Cable and rope shops are dusty, and our winder's electrical cabinet needs a seal between door and body. The body ends in a thin steel lip, 1.2 mm thick, whose centre line forms a rectangle of 251.2 x 351.2 mm. With the door locked, 6.8 mm remains between the lip's edge and the flat inside of the door.

The seal stays on the door when it opens. It has to fit within the door's flanges, which leave 277.6 x 377.6 mm inside. The door hangs on two hinges at the left and is held by a single cam lock at the right. The cam's ramp draws it in over the last 4 mm, turned by hand. Hinges and folded sheet let the lip sit a few millimetres off its line. Temperatures run from 5 to 40 °C. We make 200 cabinets a year.

A thin lip must sink into the seal all the way round, with one hand-turned lock to close it. That calls for soft foam, glued to the door.

It is 10 mm thick, so the 6.8 mm gap squeezes it by 3.2 mm, about a third. The cam's 4 mm ramp can draw that in.

The frame is 12 mm wide and centred on the lip, which leaves 5.4 mm on each side of the steel for a door that hangs slightly off. Outside it measures 263.2 x 363.2 mm and clears the door's flanges by 7.2 mm.

I cut it in one piece, because joints at the corners would be four places for dust to enter. A simple steel-rule die does that, and is cheap enough for 200 a year. The corners have a 10 mm radius outside and 3 mm inside, so the foam is about 14 mm wide across them, no narrower than along the sides.

CAD program (FreeCAD, mm):

```python
"""Door gasket."""

import FreeCAD as App
import Part
from FreeCAD import Vector

CABINET_W = 280
CABINET_H = 380
SHEET = 1.2
RETURN = 15
OPENING_W, OPENING_H = CABINET_W - 2 * RETURN, CABINET_H - 2 * RETURN
GASKET_W, GASKET_T = 12, 10  # the lip squeezes it by a third
GASKET_OUTSIDE = (OPENING_W + SHEET + GASKET_W, OPENING_H + SHEET + GASKET_W, 10)
GASKET_INSIDE = (OPENING_W + SHEET - GASKET_W, OPENING_H + SHEET - GASKET_W, 3)


def rounded_block(width, height, radius):
    block = Part.makeBox(width, height, GASKET_T, Vector(-width / 2, -height / 2, 0))
    corners = [e for e in block.Edges if e.BoundBox.ZLength > GASKET_T / 2]
    return block.makeFillet(radius, corners)


gasket = rounded_block(*GASKET_OUTSIDE).cut(rounded_block(*GASKET_INSIDE))

result = gasket
Part.show(result)
```
